A robot's arm swings between two cheeks of its column, and this one comes off so that the arm can go in sideways. From the point where the arm's axis meets the joint plane, the column has M6 threads at x, z = (-71, -138), (-66, -121), (13, -138) and (1, -127), and 6 mm pins at (-77, -112) and (1, -104); the arm's bearing, 120 by 136 by 8 mm, lies 1.5 to 9.5 mm outward with its inner ring fixed, so its outer ring must slide 0.5 mm each way, and wires from a 34 mm grommet in the column at (-32, -121.5) pass through its middle. A cover seats on M4 bosses at (11, 47), (-72, -103) and (7, -111), which end 58, 39 and 35 mm outward; the bearing brings 2.6 kN level or 4 kN upright, coolant splashes the outside, and 300 are built a year.

The cheek carries a bearing, a bolted foot and three tall cover bosses on a domed wall, so I sand cast it in A356 and mill its inner face flat.

A disc 16 mm thick surrounds the bearing and leaves at least 7 mm of metal round the 136 mm seat. The seat is 10 mm deep: 1.5 to the ring, 8 for the ring and 0.5 for its float. A 131 mm relief behind it keeps the cheek off the inner ring, and the wires pass through a 126 mm opening.

The foot is 14 mm thick, and 13 under the screw heads. The 2.6 kN act 108 mm above the pins, which stand 78 mm apart. With no friction each pin takes 2.6 × 108 / 78 = 3.6 kN upright and 1.3 level, or 135 MPa; the 4 kN upright gives 141.

Dowelled faces stick, so two M6 jacking threads push the cheek off. The cover bosses set their places: at (13, -115) a thread would have the boss at (7, -111) 9 mm in front of it, and at (-64, -106) the boss at (-72, -103) would overlap the screw's way by 1 mm. So the threads are at (15, -126) and (-59, -104), where a screw goes straight in and its 10 mm head passes the bosses by 3.5 and 1.5 mm. A milled seat with an M4 thread takes an earth wire.

The model, in build123d:

```python
"""Column cheek, placed as on the column: the brief's datum is at (25, -61, 400), outward is -Y and up is +Z."""

import math
from collections import namedtuple
from functools import cache
from build123d import *

A2_X, A2_Z = 25, 400
COLUMN_ROWS = [
    (219, 105, -105, 105, 57, 47, 47, 11.5, 17.5, 3.5),
    (233, 105, -105, 105, 57, 47, 47, 11.5, 17.5, 3.5),
    (252, 106, -104, 89, 56, 42, 34, 11, 17, 3),
    (278, 110, -101, 76, 56, 33, 19, 8, 14, 2),
    (306, 116, -95, 70, 58, 26, 11, 4, 11, 1.5),
    (336, 122, -85, 84, 62, 18, 13, 3, 8, 1),
    (368, 128, -73, 100, 67, 13, 13, 2, 6, 1),
    (396, 130, -66, 105, 69, 13, 13, 2, 5, 1),
]
BLEND = 4  # how far a corner's blend runs into each facet
STOCK = 2  # left on cast faces that are machined
SHOULDER_GASKET = 3
PITCH = {3: 0.5, 4: 0.7, 5: 0.8, 6: 1, 8: 1.25, 10: 1.5, 12: 1.75}
CLEAR = {3: 3.4, 4: 4.5, 5: 5.5, 6: 6.6, 8: 9, 10: 11, 12: 13.5}
Reducer = namedtuple("Reducer", "d flange circle screws screw rear_d rear front_d front out_d out out_circle out_screws out_screw shaft_d shaft bore shoulder")
A1_UNIT = Reducer(147, 11, 132, 12, 5, 115, 32, 115, 24, 97, 27, 72, 12, 5, 45, 54, 36, 36)
A2_UNIT = Reducer(138, 12, 125, 12, 6, 90, 5, 113, 54, 80, 57, 55, 8, 10, 40, 7, 16, 5)
A2_BEARING = (120, 136, 8)
RING_FLOAT = 0.5
A1_SEAT = 210
COLUMN_Z, COLUMN_FLOOR, COLUMN_WALL, CHEEK_Y, CHEEK_Z, CHEEK_FLANGE_Y, A2_WEB_Y = 224, 249, 10, 61, 240, 74, 113
SADDLE = [(-135, 283), (0, 312), (45, 312), (66, 300), (135, 240)]
SADDLE_CAP = (90, 6)
SADDLE_CAP_Z = 295
CHEEK_FACE_Z = 330
CHEEK_WINDOW = (-30, 16, 260, 297, 10)
CHEEK_SCREWS, CHEEK_PINS, CHEEK_JACKS = [(-46, 262), (-41, 279), (38, 262), (26, 273)], [(-52, 288), (26, 296)], [(-34, 296), (40, 274)]  # the jacking screws pass beside the cover bosses
SHOULDER_COVER = [(-64, 246, 16), (53, 246, 16), (53, 314, 80), (87, 376, 90), (87, 462, 61), (-30, 462, 66), (-64, 342, 220)]
SHOULDER_SCREWS = [(36, 447, 124), (-47, 297, 105), (32, 289, 101)]  # x, z and the head's seat
SHOULDER_PAD = 5
COVER_WALL = 3.5
A1_NOSE = [(80, 24, 251), (103, 12.5, 242), (109, 8.5, 240), (122, 7, 234)]  # x, half width, top
GROMMET = (34, 12, 12)
GROMMET_AT = (-7, 278.5)
COLUMN_EARTH = (6, 307)
A2_SEAT_Y = 47
JOURNAL_Y = 62.5
Cut = namedtuple("Cut", "kind note side top floor points d other")


def spot(side, level, point=(0, 0)):
    k = "XYZ".index(side[-1])
    return Vector(*point[:k], level, *point[k:2])


def sign(side):
    return -1 if side[0] == "-" else 1


def y_side(hand):
    return "+Y" if hand > 0 else "-Y"


def polar(r, angle, centre=(0, 0)):
    return centre[0] + r * math.cos(math.radians(angle)), centre[1] + r * math.sin(math.radians(angle))


def oblong(u0, u1, v0, v1, r=0):
    return [(u0, v0, r), (u1, v0, r), (u1, v1, r), (u0, v1, r)]


def outline(corners, side="Z", level=0):
    """A face through corners (u, v) or (u, v, radius)."""
    points, turns = [spot(side, level, c) for c in corners], []
    for k, corner in enumerate(corners):
        p, r = points[k], corner[2] if len(corner) > 2 else 0
        a, b = (points[k - 1] - p).normalized(), (points[(k + 1) % len(points)] - p).normalized()
        half = math.acos(max(-1, a.dot(b))) / 2
        turns.append([p + a * (r / math.tan(half)), p + (a + b).normalized() * (r / math.sin(half) - r), p + b * (r / math.tan(half))] if r else [p])
    edges = []
    for turn, following in zip(turns, turns[1:] + turns[:1]):
        if len(turn) == 3:
            edges.append(Edge.make_three_point_arc(*turn))
        if (following[0] - turn[-1]).length > 1e-6:
            edges.append(Edge.make_line(turn[-1], following[0]))
    return Face(Wire(edges))


def shrunk(corners, by):
    """An anticlockwise outline moved inward."""
    points, out = [Vector(*c[:2]) for c in corners], []
    for k, corner in enumerate(corners):
        a, b = (points[k] - points[k - 1]).normalized(), (points[(k + 1) % len(points)] - points[k]).normalized()
        p = points[k] + Vector(-a.Y - b.Y, a.X + b.X) * (by / (1 + a.dot(b)))
        out.append((p.X, p.Y, corner[2] - math.copysign(1, a.cross(b).Z) * by))
    return out


def prism(axis, corners, a, b):
    return Solid.extrude(outline(corners, axis, a), spot(axis, b - a))


def block(x0, x1, y0, y1, z0, z1):
    return prism("Z", oblong(x0, x1, y0, y1), z0, z1)


def rod(axis, centre, d, a, b):
    return Solid.make_cylinder(d / 2, abs(b - a), Plane(spot(axis, min(a, b), centre), z_dir=spot(axis, 1)))


def tapered(axis, *levels):
    """A ruled loft through (level, corners)."""
    return Solid.make_loft([outline(corners, axis, level).outer_wire() for level, corners in levels], ruled=True)


def lug(point, toward, d, y0, y1, reach=18):
    """A screw boss along y, with its rib to the wall."""
    ends = [polar(-d / 2, toward, point), polar(reach, toward, point)]
    return prism("Y", [(*polar(d / 2, toward + turn, ends[k]), r) for k, turn, r in ((0, 90, d / 2), (0, -90, d / 2), (1, -90, 0), (1, 90, 0))], y0, y1)


def faced(note, side, top, floor, corners):
    return Cut("face", note, side, top, floor, corners, 0, 0)


def bored(note, side, top, floor, centre, d, cored=0):
    return Cut("bore", note, side, top, floor, [centre], d, cored)


def recessed(note, side, top, floor, centre, d, cored=0):
    return Cut("recess", note, side, top, floor, [centre], d, cored)


def drilled(note, side, top, floor, points, d):
    return Cut("drill", note, side, top, floor, points, d, 0)


def sunk(note, side, top, floor, points, d):
    return Cut("sink", note, side, top, floor, points, d, 0)


def reamed(note, side, top, floor, points, d):
    return Cut("ream", note, side, top, floor, points, d, 0)


def tapped(note, side, top, floor, points, d, pitch=0):
    return Cut("tap", note, side, top, floor, points, d, pitch or PITCH[d])


def earth_cuts(side, level, centre, d=16):
    """A bare seat for ring terminals, and its thread"""
    return [sunk("Seat of the earth lugs", side, level + sign(side) * (STOCK + 1), level, [centre], d), tapped("Earth screw", side, level, level - sign(side) * 8.5, [centre], 4)]


def removed(cut):
    """The solids that a machined feature takes away."""
    kind, _, side, top, floor, points, d, other = cut
    if kind == "pocket" and other:
        room = prism(side, points, top, floor)
        return [room.fillet(other, room.faces().sort_by(Axis((0, 0, 0), spot(side, sign(side))))[0].edges())]
    if kind == "trim":
        return [prism(side, shrunk(points, -3 * STOCK), top, floor) - prism(side, points, top, floor)]
    if kind in ("face", "pocket"):
        return [prism(side, points, top, floor)]
    if kind == "steps":
        return [prism("Z", [*points, (points[-1][0], top), (points[0][0], top)], *other)]
    if kind == "spigot":
        return [rod(side, points[0], other, top, floor) - rod(side, points[0], d, top, floor)]
    if kind == "groove":
        r, start, end = other
        at = lambda radius, angle, centre=points[0]: spot(side, top, polar(radius, angle, centre))
        arcs = [[at(r + way * d / 2, a) for a in (start, (start + end) / 2, end)] for way in (1, -1)]
        arcs += [[at(r + d / 2, a), at(d / 2, a + turn, polar(r, a, points[0])), at(r - d / 2, a)] for a, turn in ((start, -90), (end, 90))]
        return [Solid.extrude(Face(Wire([Edge.make_three_point_arc(*arcs[k]) for k in (0, 3, 1, 2)])), spot(side, floor - top))]
    if kind in ("tap", "ream"):
        core, further = (d - other, 2 * other) if kind == "tap" else (d - 0.2, 1)
        return [rod(side, p, d, top, floor) + rod(side, p, core, floor, floor - sign(side) * further) for p in points]
    if kind in ("notch", "cone"):
        return [rod(side, p, d, top, top + sign(side)) + Solid.make_cone(d / 2, 0, abs(top - floor), Plane(spot(side, top, p), z_dir=spot(side, -sign(side)))) for p in points]
    if kind == "bore":
        mouth = Solid.make_cone(d / 2 + 0.5, d / 2, 0.5, Plane(spot(side, top, points[0]), z_dir=spot(side, -sign(side))))
        return [rod(side, points[0], d, top, floor) + mouth]
    return [rod(side, p, d, top, floor) for p in points]


def machine(cuts):
    """Takes the features off the part that is being built."""
    add([solid for cut in cuts for solid in removed(cut)], mode=Mode.SUBTRACT)


def quarter(half, high, across, up, crown, side, bulge):
    """Bezier spans of a quarter section, from the parting round to the middle of the side."""
    top, flank = Vector(half - across, high - crown), Vector(half - side, high - up)
    out = Vector(top.Y - flank.Y, flank.X - top.X).normalized()
    lean = min(top.X / 2 * math.tan(math.radians(1.2)), crown / 2)
    facets = [(Vector(0, high), Vector(top.X / 2, high - lean), top), (top, (top + flank) / 2 + out * 2 * bulge, flank), (flank, Vector(half, flank.Y / 2), Vector(half, 0))]
    spans = []
    for k, (a, b, c) in enumerate(facets):
        trim = BLEND / ((c - a).length + 2.5 * BLEND)
        s, t = trim * (k > 0), 1 - trim * (k < 2)
        span = [a * (1 - u) * (1 - v) + b * (u + v - 2 * u * v) + c * u * v for u, v in ((s, s), (s, t), (t, t))]
        if spans:
            before, last = spans[-1][-2:]
            reach = (span[0] - last).length / 3
            spans.append([last, last + (last - before).normalized() * reach, span[0] + (span[0] - span[1]).normalized() * reach, span[0]])
        spans.append(span)
    return spans


def half_section(row, way):
    """The edges of a row's high (1) or low (-1) half."""
    x, half, low, high, across, at_low, at_high, *crowns = row
    mid = (low + at_low + high - at_high) / 2
    spans = quarter(half, high - mid if way > 0 else mid - low, across, at_high if way > 0 else at_low, *crowns)
    runs = [(-way, span[::-1]) for span in spans[::-1]] + [(way, span) for span in spans]
    return [Edge.make_bezier(*[(x, hand * p.X, mid + way * p.Y) for p in span]) for hand, span in runs]


def even(rows, level):
    """Rows at even steps, on curves through the given ones that never overshoot; level: the ends that run out parallel."""
    steps = [math.hypot(b[0] - a[0], max(abs(v - u) for u, v in zip(a[1:4], b[1:4]))) for a, b in zip(rows, rows[1:])]
    rates = [[(v - u) / h for u, v in zip(a, b)] for a, b, h in zip(rows, rows[1:], steps)]
    first, last = ([1] + [0] * 9 if flat else rate for flat, rate in zip(level, (rates[0], rates[-1])))
    slopes = [first, *([2 * p * q / (p + q) if p * q > 0 else 0 for p, q in zip(a, b)] for a, b in zip(rates, rates[1:])), last]
    out, count = [], min(max(round(sum(steps) / 8), 6), 6 * len(steps), 50)
    for i in range(count):
        s, k = i * sum(steps) / (count - 1), 0
        while k < len(steps) - 1 and s > steps[k]:
            s, k = s - steps[k], k + 1
        t, h = s / steps[k], steps[k]
        out.append([(1 + 2 * t) * (1 - t) ** 2 * a + t * (1 - t) ** 2 * h * p + t * t * (3 - 2 * t) * b + t * t * (t - 1) * h * q
                    for a, b, p, q in zip(rows[k], rows[k + 1], slopes[k], slopes[k + 1])])
    return out


def inset(rows, wall):
    """The rows of the room that a wall leaves."""
    out = []
    for k, (x, half, low, high, across, at_low, at_high, *crowns) in enumerate(rows):
        a, b = rows[max(k - 1, 0)], rows[min(k + 1, len(rows) - 1)]
        steep = [wall * math.hypot(1, (b[i] - a[i]) / (b[0] - a[0]) * (0 < k < len(rows) - 1)) for i in (1, 2, 3)]
        slant = math.atan2((at_low + at_high) / 2, across)
        less = [wall * (1 - math.tan(t / 2)) for t in (slant, math.pi / 2 - slant, math.pi / 2 - slant)]
        bevels = [max(v - d, 0.7 * v) for v, d in zip((across, at_low, at_high), less)]
        out.append((x, half - steep[0], low + steep[1], high - steep[2], *bevels, *(c * (1 - wall / half) for c in crowns)))
    return out


def body(rows, wall=0, round_ends=(False, False), at=Plane.XY):
    """A smooth solid along X through the rows, or the room inside its wall. A round end is its last section turned about Y."""
    rows = even(inset(rows, wall), round_ends)
    solid = Solid.make_loft([Wire(half_section(r, 1) + half_section(r, -1)) for r in rows])
    faces = list(solid.faces())
    for row, way, is_round in zip((rows[0], rows[-1]), (-1, 1), round_ends):
        if is_round:
            faces = [f for f in faces if len(f.edges()) == 4 or abs(f.center().X - row[0]) > 0.01]
    for row, way, is_round in zip((rows[0], rows[-1]), (-1, 1), round_ends):
        if is_round:
            axis = Axis((row[0], 0, (row[2] + row[3]) / 2), (0, way, 0))
            faces += [Face.revolve(edge, 180, axis) for edge in half_section(row, 1)]
    return Solid(Shell(faces)).fix().transform_shape(at.reverse_transform)


UPRIGHT = Plane((0, 0, 0), x_dir=(0, 0, 1), z_dir=(1, 0, 0))  # rows that rise along z, low and high along x


@cache
def column_skin(wall=0):
    return body(COLUMN_ROWS, wall, (False, True), UPRIGHT)


A2_AT = (A2_X, A2_Z)
A1_OUT = A1_SEAT + A1_UNIT.out
A2_OUT = A2_SEAT_Y + A2_UNIT.out


def saddle(drop, half):
    return prism("Y", [(x, z - drop) for x, z in SADDLE] + [(135, 500), (-135, 500)], -half, half)


def column_blank():
    low = COLUMN_Z + 2
    with BuildPart() as blank:
        add(column_skin())
        add(tapered("X", *[(x, [(-half, low, 2), (0, low - 0.7), (half, low, 2), (half - 0.5, top, 2), (0, top + 0.7), (0.5 - half, top, 2)]) for x, half, top in A1_NOSE]))  # nose of the A1 stop
    return blank.part


@cache
def column_core():
    with BuildPart() as core:
        add(column_skin(COLUMN_WALL) & block(-150, 150, -150, 150, COLUMN_FLOOR, 500))
        add([saddle(6, CHEEK_Y + 8), rod("Z", (0, 0), SADDLE_CAP[0] + 12, SADDLE_CAP_Z - 3, 330), block(-150, 150, -CHEEK_FLANGE_Y - 1, -47, 240, 335),
             rod("Y", A2_AT, 170, 60, A2_WEB_Y + STOCK), rod("Y", A2_AT, 170, -77, -60)], mode=Mode.SUBTRACT)
        for hand in (1, -1):
            add(prism("Y", shrunk(SHOULDER_COVER, 6), hand * 78, hand * 140) - column_skin(COLUMN_WALL + 2))
            for (x, z, y), toward in zip(SHOULDER_SCREWS, (75, 180, 0)):
                add(lug((x, z), toward, 13, hand * (y - 17), hand * (y - 4), 26) & column_skin(COVER_WALL + 2), mode=Mode.SUBTRACT)
            ledge = prism("Y", SHOULDER_COVER, hand * 70, hand * 140) - prism("Y", shrunk(SHOULDER_COVER, 6.5), hand * 70, hand * 140)
            add(ledge - Pos(0, -hand * SHOULDER_GASKET, 0) * column_skin(COVER_WALL))
        faces = [block(-150, 150, hand * (CHEEK_Y - STOCK), hand * 70, CHEEK_FACE_Z + 2, 510) for hand in (1, -1)]  # these are machined; below them the cheeks stand back
        add([saddle(0, CHEEK_Y + STOCK) - faces, rod("Z", (0, 0), SADDLE_CAP[0] - 2 * STOCK, 280, 330), prism("Y", oblong(*CHEEK_WINDOW), -85, -CHEEK_Y), rod("Y", GROMMET_AT, GROMMET[0] - 2 * STOCK, -70, -30),
             rod("Y", A2_AT, 110, 50, A2_OUT - 5), rod("Y", A2_AT, 126, -80, -50), rod("Z", (0, 0), 92, 210, A1_OUT - STOCK), rod("Z", (0, 0), 28, 210, 260)])
    return core.part


def cheek_zone(gap):  # the near cheek is screwed on, so that the A2 seat can be bored and the link arm goes in with its drive
    return block(-150, 150, -150, -CHEEK_Y, CHEEK_Z + gap, 500)


def shoulder_boss_cuts(hand):
    cuts = []
    for x, z, y in SHOULDER_SCREWS:
        top = y - SHOULDER_PAD
        cuts += [sunk("Cover boss", y_side(hand), hand * (y + 4), hand * top, [(x, z)], 16), tapped("Cover", y_side(hand), hand * top, hand * (top - 8.5), [(x, z)], 4)]
    return cuts


@cache
def column_casting():
    return column_blank() - column_core()


def cheek_cuts():
    return [
        faced("Joint and inner face", "+Y", 3 - CHEEK_Y, -CHEEK_Y, oblong(-100, 108, CHEEK_Z - 6, 484)),
        faced("Underside", "-Z", CHEEK_Z - 4, CHEEK_Z + 0.5, oblong(-100, 100, -108, 3 - CHEEK_Y)),
        bored("Seat of the A2 bearing", "+Y", -CHEEK_Y, -JOURNAL_Y - A2_BEARING[2] - RING_FLOAT, A2_AT, A2_BEARING[1], 124),
        recessed("Relief of the inner ring", "+Y", -JOURNAL_Y - A2_BEARING[2], -JOURNAL_Y - A2_BEARING[2] - 2.5, A2_AT, 131, 124),
        reamed("Pins", "+Y", -CHEEK_Y, -CHEEK_FLANGE_Y - 2, CHEEK_PINS, 6),
        drilled("Screws", "+Y", -CHEEK_Y, -CHEEK_FLANGE_Y - 2, CHEEK_SCREWS, CLEAR[6]),
        tapped("Jacking threads", "+Y", -CHEEK_Y, -CHEEK_FLANGE_Y - 3, CHEEK_JACKS, 6),
        sunk("Screw heads", "-Y", -105, -CHEEK_FLANGE_Y, CHEEK_SCREWS, 12),
        *earth_cuts("-Y", -CHEEK_FLANGE_Y, COLUMN_EARTH),
        *shoulder_boss_cuts(-1),
    ]


with BuildPart() as cheek:
    add(column_casting())
    add(cheek_zone(0.5), mode=Mode.INTERSECT)
    machine(cheek_cuts())

result = cheek.part
```
